- Top of a robot's head. The face hangs from its front, and two ears are fixed at its back.
- Datum: middle of the four bracket screws; y backward.
- Brackets below: upper edges 6.35 mm wide and 33.5 mm long, M3 threads at x = ±51.57, y = ±13.47.
- Face: a flange below the roof, with M3 screws at x = ±24.6 and ±51.6, y = −43.7; its front is at y = −61.
- Ears: M3 screws at x = ±13.5 and ±32.5, y = 13.5.
- Owners bolt on their own parts: 12.7 mm bores at 38.1 mm pitch, each ringed by eight holes on 19.56 mm, outer holes on a 26.94 mm square.
- Someone may lean on the middle with 50 N.
- A servo tilts the whole head, so grams count.
- Number a year: 20.

All the screws named sit on the owners' own hole pattern, so a plain field of it does every job. Two rows of three cells give 114.3 × 76.2 mm. The rear row covers the brackets, and the front row reaches forward to carry the face.

I choose 2.5 mm ABS, laser cut. It weighs less than half as much as aluminium of that thickness, high up on a tilting head.

The price is strength. With 50 N at one point midway between the brackets, the span is 97 mm and the moment 50 × 97 / 4 = 1,210 N mm. Across the middle bores 36 mm of material is left, so the stress is about 32 MPa if the whole depth of the roof shares the load, near the limit of ABS. The brackets support only the rear half, so it may be higher. A palm spreads the load and the face's flange stiffens the front edge, but this needs a test. A thicker sheet would be the remedy.

The model, in build123d:

```python
"""Roof."""

import math
from build123d import *

CELL = 38.1
BORE = 12.7
RING = 19.56
PATTERN_HOLE = 3.6
CORNER = 13.47  # outer holes, from the bore
NEAR = CELL / 2 - CORNER
ALU = 2.28
THIN = 2.5
HEAD_W = 3 * CELL


def polar(r, angle):
    return r * math.cos(math.radians(angle)), r * math.sin(math.radians(angle))


def grid(w, h, x=0, y=0):
    return [(x + i * w / 2, y + j * h / 2) for i in (-1, 1) for j in (-1, 1)]


def cell_holes(x=0, y=0):
    """One cell of the hole pattern, as (x, y, diameter)."""
    ring = [polar(RING / 2, 45 * k) for k in range(8)]
    outer = grid(2 * CORNER, 2 * CORNER) + grid(2 * CORNER, 2 * NEAR) + grid(2 * NEAR, 2 * CORNER)
    return [(x, y, BORE)] + [(x + u, y + v, PATTERN_HOLE) for u, v in ring + outer]


def perforation(cells, fixings=()):
    """The fixing holes, and those holes of the pattern that leave a web beside them."""
    free = [h for c in cells for h in cell_holes(*c) if all(math.dist(h[:2], f[:2]) > (h[2] + f[2]) / 2 + ALU for f in fixings)]
    with BuildSketch(mode=Mode.PRIVATE) as holes:
        for d in sorted({h[2] for h in [*free, *fixings]}):
            with Locations(*[h[:2] for h in [*free, *fixings] if h[2] == d]):
                Circle(d / 2)
    return holes.sketch


with BuildPart() as roof:
    with BuildSketch():
        with Locations((0, -CELL / 2)):
            RectangleRounded(HEAD_W, 2 * CELL, 3)
        add(perforation([(i * CELL, y) for i in (-1, 0, 1) for y in (0, -CELL)]), mode=Mode.SUBTRACT)
    extrude(amount=THIN)

result = roof.part
```
